Crews lift the tank out of our spraying drone and set it on the ground to fill it. It needs two feet, one near each side; that makes 1,000 a year.

Under its flat bottom the tank has a stub for each foot: 28 mm wide, 104 mm long from front to back, 14 mm deep, with 7 mm rounded corners. A sump between the stubs hangs 36 mm below the bottom, and its outlet must not touch stones. Full, the tank weighs 22 kg, with its centre of mass 209 mm above the bottom and midway along the stubs. It must stand by itself on a slope of 1 in 8, whichever way it faces.

The feet stay on in flight and when the tank is dropped back into the frame. They get wet with farm chemicals, and crews should be able to replace them without tools.

A rubber boot stretched over the stub needs no screw or glue, grips the ground and can be pulled off by hand. EPDM suits water and weather, and the boot is pressed from a slug in a simple mould. Oils and solvents in some farm chemicals swell EPDM, so crews must rinse the feet, and replace one that has grown loose.

Its opening is 26.2 x 102.2 mm, 1.8 mm less than the stub each way, so it holds by its own stretch. The rim bears on the tank's bottom.

The foot is 53 mm high, which keeps the sump 17 mm off the ground. At the top it is 110 mm long. After 1° of draft and a 4 mm round at the lower edge, about 50 mm of flat remains on each side of the middle. With the centre of mass 209 + 53 = 262 mm up, the tank would tip at atan(50 / 262) = 10.8° on feet that didn't give, against 7.1° for 1 in 8.

The pocket for the stub is 14 mm deep, with 3.9 mm walls, and below it the foot is solid. If it were hollow down to a 3 mm floor, these walls would be too thin for a full tank on the slope. When it faces up or down the slope, their downhill end would carry about 0.9 N/mm. In EPDM of 60 Shore A (3.6 MPa) they would buckle at 0.2 to 0.7 N/mm, standing free for 36 mm below the stub. Even unbuckled they would let the tank lean about 3° at first. That would move its centre of mass 14 mm further downhill, so they would give still more, and the tank would fall over.

So the stub stands on 39 mm of solid rubber, about 30 x 106 mm, in EPDM of 90 Shore A (21 MPa). On the slope each foot carries 108 N, 262 / 8 = 33 mm downhill of its middle, and its uphill end lifts. As the tank leans, its centre of mass moves 1.6 mm further, to about 34.3 mm. With 50 mm of flat on the downhill side, that leaves 3 x (50 - 34.3) = 47 mm of the foot's length under load, and it leans by 2 x 108 x 39 / (21 x 30 x 47²) = 0.006 rad, or about 0.35°, of the 10.8 - 7.1 = 3.7° in hand. For 80 Shore A (9.4 MPa) or softer the same sum finds no balance, and the tank could fall over.

The harder rubber should still go on by hand, wetted and one end first: to open the pocket by 1.8 mm takes about 80 N at each end. A foot weighs about 180 g, 110 g more than a hollow one, and its thick middle needs a longer cure in the mould. How far the foot gives under a full tank on a slope, whether crews can change it by hand, and whether it stays on in a hard landing, are to be tested.

The part in build123d (millimetres):

```python
"""Tank foot. A rubber boot, stretched over a stub of the tank; the tank stands on two of them to be filled."""

from build123d import *

TANK_ROUND = 7
STUB = (28, 104, 14)
FOOT_H = 53
FOOT_WALL = 3


def outline(corners):
    """A flat face through corners (x, y) or (x, y, radius)."""
    turning = sum(a[0] * b[1] - a[1] * b[0] for a, b in zip(corners, [*corners[1:], corners[0]]))
    with BuildSketch() as sketch:
        Polygon(*[c[:2] for c in corners[::1 if turning > 0 else -1]], align=None)
        for x, y, radius in (c for c in corners if len(c) == 3):
            fillet(sketch.vertices().sort_by_distance((x, y, 0))[0], radius)
    return sketch.face()


def oblong(x0, x1, y0, y1, radius=None):
    return outline([(x, y, radius) if radius else (x, y) for x, y in ((x0, y0), (x1, y0), (x1, y1), (x0, y1))])


def prism(face, z0, z1, plane=Plane.XY, draft=0, mode=Mode.ADD):
    """Extrudes a flat face from z0 to z1, narrowing by the draft."""
    extrude(plane.offset(z0) * face, z1 - z0, taper=draft, mode=mode)


def foot_outline(wall):
    return oblong(-STUB[0] / 2 - wall, STUB[0] / 2 + wall, -STUB[1] / 2 - wall, STUB[1] / 2 + wall, TANK_ROUND + wall)


with BuildPart() as p:
    prism(foot_outline(FOOT_WALL), 0, -FOOT_H, draft=1)
    fillet(p.edges().group_by(Axis.Z)[0], 4)
    # The pocket ends at the stub's depth, so that solid EPDM of 90 Shore A carries the tank
    prism(foot_outline(-0.9), 0, -STUB[2], draft=1, mode=Mode.SUBTRACT)

result = p.part
```
